- The lift-off centre of a tracked carrier's load deck; the battery comes out through its opening.
- Opening: 500 mm long and 720 mm wide between welded tubes, whose tops it must meet flush. Datum: its middle.
- Supports, all running lengthwise and set to suit the panel's thickness: ledges 25 mm wide along both sides, bars 30 mm wide at ±180 mm, and a 50 mm rib welded under the middle.
- The ledges have M6 threads at ±235 mm lengthwise and ±347.5 mm across.
- Load: a pallet runner 100 mm wide that presses with 8.2 N per mm of length, anywhere.
- Rain, mud and dragged pallets.
- 200 panels a year.

Between its supports the panel spans 140 mm clear. The worst place for the runner is midway: 8.2 × (140 / 4 − 100 / 8) = 185 N mm per mm of length, which is 123 MPa in 3 mm plate. Sag stays near 0.8 mm. At 2 mm thickness the steel would still hold, but sag about 2.6 mm, and pallets would catch on the edges. S355 leaves room for knocks.

The plate is 498 × 718 mm, 1 mm clear all round, so that it lifts out after the frame has been welded and coated. Four holes for M6, cut at 7.5 mm, take up what welding moves. The corners are rounded to 3 mm.

The holes have a 90° countersink 14 mm wide, for M6 × 10 screws to ISO 7046. In plain holes an M6 pan head would stand 4.6 mm above the deck, and dragged pallets would catch on it. The countersink runs right through the plate, and opens the holes to 8 mm at the underside. The heads' cones are up to 12.6 mm wide, so the heads stay at or below the surface with the holes up to (14 − 12.6) / 2 = 0.7 mm out of line.

The heads reach up to 1 mm through the plate. The ledges' designer is therefore asked to give the threads a 90° chamfer 9 mm wide; without it the heads would stop on the ledges and leave the panel loose.

It stays a flat laser-cut blank, and only the countersinks are cut afterwards. The stiffness comes from the supports, so folded edges would only take up room in the opening.

The model, in FreeCAD:

```python
"""Middle panel."""

import FreeCAD as App
import Part
from FreeCAD import Vector

SIDES = (-1, 1)  # right, left
LENGTH = 1250
WIDTH = 800
TUBE = 40
RAIL_H = 80
INNER = WIDTH / 2 - TUBE  # half the width between the side rails
CROSS_X = (400, 980)
BAYS = ((TUBE, CROSS_X[0] - RAIL_H / 2), (CROSS_X[0] + RAIL_H / 2, CROSS_X[1] - RAIL_H / 2), (CROSS_X[1] + RAIL_H / 2, LENGTH - TUBE))
BAY_L = [b - a for a, b in BAYS]
PANEL, LID_GAP = 3, 1
LEDGE_W = 25
LEDGE_Y = INNER - LEDGE_W / 2
PANEL_SCREW_X = BAY_L[1] / 2 - 15
SCREW_SINK = 14  # countersink for M6 heads, ISO 7046; it runs right through the plate


def grid(x, y):
    """The four corners of a centred rectangle."""
    return [(a * x / 2, b * y / 2) for a in SIDES for b in SIDES]


length = BAY_L[1] - 2 * LID_GAP
width = 2 * (INNER - LID_GAP)
panel = Part.makeBox(length, width, PANEL, Vector(-length / 2, -width / 2, 0))
panel = panel.makeFillet(3, [e for e in panel.Edges if e.BoundBox.ZLength > PANEL / 2])

# 90 degree countersinks: the radius shrinks by as much as the depth grows
sinks = [
    Part.makeCone(SCREW_SINK / 2 - PANEL, SCREW_SINK / 2, PANEL, Vector(x, y, 0))
    for x, y in grid(2 * PANEL_SCREW_X, 2 * LEDGE_Y)
]
panel = panel.cut(sinks)

result = panel
Part.show(result)
```
